Inside each bonded door leaf of our air shower is a welded steel frame. This is its top member; the door closer and the lock's armature are fixed through it. The same part must fit left and right leaves, which are mirror images.

Datum: x from mid-length toward the hinges, y down from the frame's top.

- Stiles: channels 47.7 mm thick and 45 deep, outer faces 706 apart, welded on at both corners. Skins are bonded to both sides.
- Closer, on the outside: M5 screws at x = 125 and 291, y = 17 and 36, into a tapped plate inside the frame.
- Armature, on the chamber side: M6 screw into another such plate at x = -139, y = 31, with 4 mm guide pins 40 mm to each side. The lock holds up to 1,800 N.
- Door magnet, 10 mm diameter, in the top edge at x = -276. Its centre is at mid-thickness in left leaves, and 10 mm nearer the outside in right ones.
- The window's frame begins at y = 52.

800 a year.

A channel open downward gives the skins two broad faces to bond to and leaves its inside free for the plates that hold closer and armature. It is laser-cut and folded from 1.2 mm DC01, with the stiles' section: 47.7 mm across and 45 mm deep. That ends 7 mm above the window's frame. The legs are mitred at both ends, and the web runs on between the mitres to meet the stiles' webs for the corner welds.

For the other hand the rail is turned end for end about an upright axis, which keeps the closer holes near the hinges but makes its two legs change places. Every hole for closer and armature therefore goes through both legs: six of 5.5 mm and one of 6.6 mm in each. The magnet gets a slot of 10.5 x 20.5 mm, with one end for each hand. A slot 10.1 mm wide would be too tight once the frame is painted: a coat of 0.06 mm on each edge would leave 9.98 mm for the 10 mm magnet. At 10.5 mm the same coat leaves 10.38 mm, and the magnet's adhesive fills the play.

The legs have no threads. Tapped plates welded inside take the screws, because 1.2 mm of sheet could not hold the lock's 1,800 N on one M6 thread.

CAD program (CadQuery, mm):

```python
"""Top rail. Here x runs from mid-length away from the hinges, against the brief's x; y runs down from the frame's top, as in the brief.
z runs from mid-thickness, toward the outside in right leaves and toward the chamber in left ones."""

import cadquery as cq

SHEET = 1.0
BEND = 3  # inside radius on the long panels and frames; small pieces are bent to one thickness
CLEAR = {3: 3.4, 4: 4.5, 5: 5.5, 6: 6.6, 8: 9, 10: 12}  # clearance holes


def grid(xs, ys):
    return [(x, y) for x in xs for y in ys]


def row(pitch, count, middle=0):
    return [middle + pitch * (k - (count - 1) / 2) for k in range(count)]


def border(size, counts=(2, 2), middle=(0, 0)):
    """Evenly spaced spots round a rectangle."""
    xs, ys = (row(s / (n - 1), n, m) for s, n, m in zip(size, counts, middle))
    return [(x, y) for x, y in grid(xs, ys) if x in (xs[0], xs[-1]) or y in (ys[0], ys[-1])]


def grown(size, by):
    return size[0] + 2 * by, size[1] + 2 * by


LEAF, LEAF_T, LEAF_GAP, LEAF_FOOT = (710, 2000), 50, 6, 14
LEAF_EDGE, LEAF_TOP = LEAF_GAP / 2 + LEAF[0], LEAF_FOOT + LEAF[1]
LEAF_FRAME, CORE_T, STILE, STILE_T = grown(LEAF, -2), LEAF_T - 2 * SHEET, 45, 1.2
BOND_LINE = 0.3  # for two coats and the adhesive at the hinge edge and the top; the other edges have 1.7
FRAME_T = CORE_T - BOND_LINE  # the press closes the skins on it, as their folds don't meet
FRAME_X, FRAME_Y = (edge - SHEET - BOND_LINE - size / 2 for edge, size in zip((LEAF_EDGE, LEAF_TOP), LEAF_FRAME))
FRAME_TOP = FRAME_Y + LEAF_FRAME[1] / 2
CLOSER_X = 567
CLOSER_Y = 1986
CLOSER_SCREWS = border((166, 19))
LOCK_X = 220
LOCK_Y = 1982
GUIDE_PINS = grid(row(80, 2), [0])
CONTACT_X = 83
CONTACT = (34, 30)
CONTACT_ZS = {1: -CONTACT[1] / 2, -1: -LEAF_T / 2}  # the magnet's middle, from the leaf's outside face: 1 is the right leaf, -1 the left
DOOR_MAGNET = 10


def trough(length, wide, floor, r):
    """A block along x from y = floor to the stile's depth, with its two edges at y = floor rounded."""
    return (
        cq.Workplane("XY")
        .box(length, STILE - floor, wide, centered=(True, False, True))
        .edges("|X and <Y")
        .fillet(r)
        .translate((0, floor, 0))
    )


def holes(d, spots, reach=5):
    return cq.Workplane("XY").pushPoints(spots).circle(d / 2).extrude(reach, both=True)


def slots(size, spots, reach=5):
    """Round-ended slots along z, through a face across y."""
    return cq.Workplane("XZ").pushPoints(spots).slot2D(size[1], size[0], 90).extrude(reach, both=True)


def moved(spots, to):
    return [(x + to[0], y + to[1]) for x, y in spots]


def edge_channel(length):
    """A channel along x with its web on y = 0 and its legs mitred."""
    bend = BEND + STILE_T
    straight = length - 2 * bend
    mitres = (
        cq.Workplane("XY")
        .polyline([(length / 2 - bend, bend), (length / 2 - bend, STILE), (length / 2 - STILE, STILE)])
        .close()
        .extrude(FRAME_T, both=True)
        .mirror("YZ", union=True)
    )
    web = cq.Workplane("XY").box(
        length - 2 * STILE_T, STILE_T, FRAME_T - 2 * bend - 1, centered=(True, False, True)
    )  # the webs meet for a corner weld
    return (
        trough(straight, FRAME_T, 0, bend)
        .cut(trough(straight, FRAME_T - 2 * STILE_T, STILE_T, BEND))
        .cut(mitres)
        .union(web)
    )


lock, shift = (FRAME_X - LOCK_X, FRAME_TOP - LOCK_Y), CONTACT_ZS[1] - CONTACT_ZS[-1]
screws = moved(CLOSER_SCREWS, (FRAME_X - CLOSER_X, FRAME_TOP - CLOSER_Y)) + moved(GUIDE_PINS, lock)
rail = (
    edge_channel(LEAF_FRAME[0])
    .cut(holes(CLEAR[5], screws, reach=LEAF_T))
    .cut(holes(CLEAR[6], [lock], reach=LEAF_T))
    .cut(slots(grown((DOOR_MAGNET, DOOR_MAGNET + shift), 0.25), [(FRAME_X - CONTACT_X, shift / 2)]))  # one end for each hand's magnet, with room for paint and adhesive
)

result = rail
```
